- Stays bolted under a drone's clockwise propeller, centres it and takes its torque from the hub.
- Datum: rotor axis, underside of the propeller at z = 0.
- Propeller: 16 mm thick wood with a 12 mm bore and four 3.4 mm holes on a 23 mm circle. M3 screws come down from above and reach z = −3.5.
- Hub: a recess 29 mm in diameter and 4.2 mm deep, with two 4.2 mm holes 17 mm apart for drive pins. Hubs of the other hand have them 22 mm apart.
- The propeller must rest on the hub's rim, not on this plate.
- An M8 × 1 hand screw passes through. Above its thread it has a 6.4 mm waist, which spans z = −1.5 to 9 when tight. It must stay with the propeller when removed.
- Torque: 2.1 N·m at 3,800 rpm.
- 80 needed yearly.

A flange and a spigot on one axis make this a lathe part. The flange is 28.96 mm in diameter and 4 mm thick, so it leaves 0.2 mm under it in the recess and the propeller seats on the rim. The spigot is 11.96 mm in diameter and 8 mm high, which holds the propeller within 0.02 mm of the plate's centre. The flange can shift another 0.02 mm in the recess, so the propeller sits within 0.04 mm of the recess's centre.

Each pin takes 2.1 N·m / 17 mm = 124 N, or about 8 MPa in the 4 mm flange. The pins are pressed into 3.98 mm reamed holes. I choose 7075-T6 because the four M3 threads have only 3.5 mm of engagement.

The bore is 8.5 mm, except for the top 3 mm of the spigot, which is threaded M8 × 1. The hand screw is wound through once. Its waist then turns freely there, and its thread cannot fall back out.

The model, in build123d:

```python
"""Clockwise drive plate."""

import math
from build123d import *

HUB_FIT = 0.04
DRIVE_D = 29
DRIVE_T = 4
DRIVE_SPIGOT = 8
DRIVE_BORE = 8.5
KEEPER_L = 3
DRIVE_PIN_Y = (8.5, 11)
DRIVE_PIN_SEAT = 3.98
PROP_BORE = 12
PROP_PCD = 23
SPINDLE_D = 8
DRIVE_OUTSIDE = [(PROP_BORE - 1, DRIVE_SPIGOT), (PROP_BORE - HUB_FIT, DRIVE_SPIGOT - 0.5), (PROP_BORE - HUB_FIT, 0), (DRIVE_D - HUB_FIT, 0),
                 (DRIVE_D - HUB_FIT, 0.8 - DRIVE_T), (DRIVE_D - 1, -DRIVE_T)]
LOW = (Align.CENTER, Align.CENTER, Align.MIN)
DOWN = (0, 0, -1)


def polar(r, angle):
    return r * math.cos(math.radians(angle)), r * math.sin(math.radians(angle))


def bolt_circle(pcd, first=45):
    return [polar(pcd / 2, first + 90 * k) for k in range(4)]


def level(points, z):
    return [(x, y, z) for x, y in points]


def rods(starts, way, d, length, mode=Mode.ADD):
    with Locations(*[Plane(origin=start, z_dir=way) for start in starts]):
        Cylinder(d / 2, length, align=LOW, mode=mode)


def bores(starts, way, d, depth):
    rods(starts, way, d, depth, Mode.SUBTRACT)


def turned(profile, axis=Axis.Z, mode=Mode.ADD):
    """Revolves a closed profile of (diameter, place along the axis)."""
    with BuildSketch(Plane.XZ) as section:
        Polygon(*[(d / 2, t) if axis == Axis.Z else (t, d / 2) for d, t in profile], align=None)
    revolve(section.sketch, axis, mode=mode)


def drive_pins(hand):
    return [(0, s * DRIVE_PIN_Y[hand]) for s in (1, -1)]


hand = 0

with BuildPart() as plate:
    keeper = DRIVE_SPIGOT - KEEPER_L
    turned([*DRIVE_OUTSIDE, (DRIVE_BORE, -DRIVE_T), (DRIVE_BORE, keeper), (SPINDLE_D, keeper), (SPINDLE_D, DRIVE_SPIGOT)])
    bores(level(bolt_circle(PROP_PCD), 0), DOWN, 3, DRIVE_T)
    bores(level(drive_pins(hand), 0), DOWN, DRIVE_PIN_SEAT, DRIVE_T)

result = plate.part
```
